A tracked robot tensions each track by sliding its rear idler along the hull's side. Two M8 bolts then clamp the slider. We need the part inside the hull that those bolts screw into.

- The hull's side is 4 mm steel with two 9 mm holes, one 78 mm above the other. The lower hole is the datum.
- The bolts come from outside and reach 10 mm past the wall's inner face.
- A jammed track adds about 3 kN of pull to each bolt.
- The bolts are loosened whenever a track is adjusted. Nobody can hold a nut inside by then.
- Free room inside: 20 mm on every side of the two holes' axes and of the line that joins them.
- The hull is welded and painted steel, in damp air.
- 40 a year.

The wall alone would give an M8 bolt 4 / 1.25, about three threads, which is too few for a joint that is loosened often. The thread has to come from something thicker that can't turn or fall off.

I make it one plate for both bolts, welded inside the wall. Two loose weld nuts would each have to be lined up. One plate keeps the 78 mm pitch by itself.

It is laser-cut from S235, which welds readily to the hull, and then tapped. At 10 mm thick it uses all the bolt that comes through, 1.25 diameters of thread. The outline is 24 × 102 mm, so 12 mm of metal surrounds each axis and the plate stays inside the 20 mm of free room. The corners are rounded to 3 mm.

The model, in build123d:

```python
"""Nut plate."""

from functools import cache
from math import acos, sin, tan
from build123d import *

SLIDER_BOLT_X = -246
SLIDER_BOLT_Z = (115, 193)
NUT_PLATE = (24, 10)
SLIDER_SLOTS = [(SLIDER_BOLT_X, z) for z in SLIDER_BOLT_Z]
UNDER = (Align.CENTER, Align.CENTER, Align.MAX)


def corners(w, h, x=0, y=0):
    return [(x + i * w / 2, y + j * h / 2) for i, j in ((1, 1), (-1, 1), (-1, -1), (1, -1))]


def outline(points, plane=Plane.XY):
    """A closed sketch through (x, y) corners. A third number rounds the corner, or chamfers it if negative."""
    path = []
    for k, p in enumerate(points):
        here, before, after = Vector(*p[:2]), Vector(*points[k - 1][:2]), Vector(*points[(k + 1) % len(points)][:2])
        a, b = (before - here).normalized(), (after - here).normalized()
        half, size = acos(a.dot(b)) / 2, p[2] if len(p) > 2 else 0
        back = size / tan(half) if size > 0 else -size
        crown = here + (a + b).normalized() * (size / sin(half) - size) if size > 0 else None
        path.append((here + a * back, crown, here + b * back))
    with BuildSketch(plane) as sketch:
        with BuildLine():
            for k, (start, crown, end) in enumerate(path):
                if crown is not None:
                    ThreePointArc(start, crown, end)
                elif (end - start).length > 1e-6:
                    Line(start, end)
                if (path[(k + 1) % len(path)][0] - end).length > 1e-6:
                    Line(end, path[(k + 1) % len(path)][0])
        make_face()
    return sketch.sketch


def slab(points, t, plane=Plane.XY, mode=Mode.ADD):
    extrude(outline(points, plane), t, dir=plane.z_dir, mode=mode)


def rounded(points, r):
    return [(*p, r) for p in points]


def top(z):
    return Plane.XY.offset(z)


def drill(plane, points, d, depth):
    with Locations(*[plane.location * Pos(*p) for p in points]):
        Cylinder(d / 2, depth, align=UNDER, mode=Mode.SUBTRACT)


@cache
def make_nut_plate():
    """Takes the slider's bolts inside the hull. Drawn in the robot's coordinates, with Y up: the lower hole, the datum, lies at X = -246, Y = 115."""
    (w, t), (low, high) = NUT_PLATE, SLIDER_BOLT_Z
    with BuildPart() as plate:
        slab(rounded(corners(w, high - low + w, SLIDER_BOLT_X, (low + high) / 2), 3), t)
        drill(top(t), SLIDER_SLOTS, 8, t)
    return plate.part


result = make_nut_plate()
```
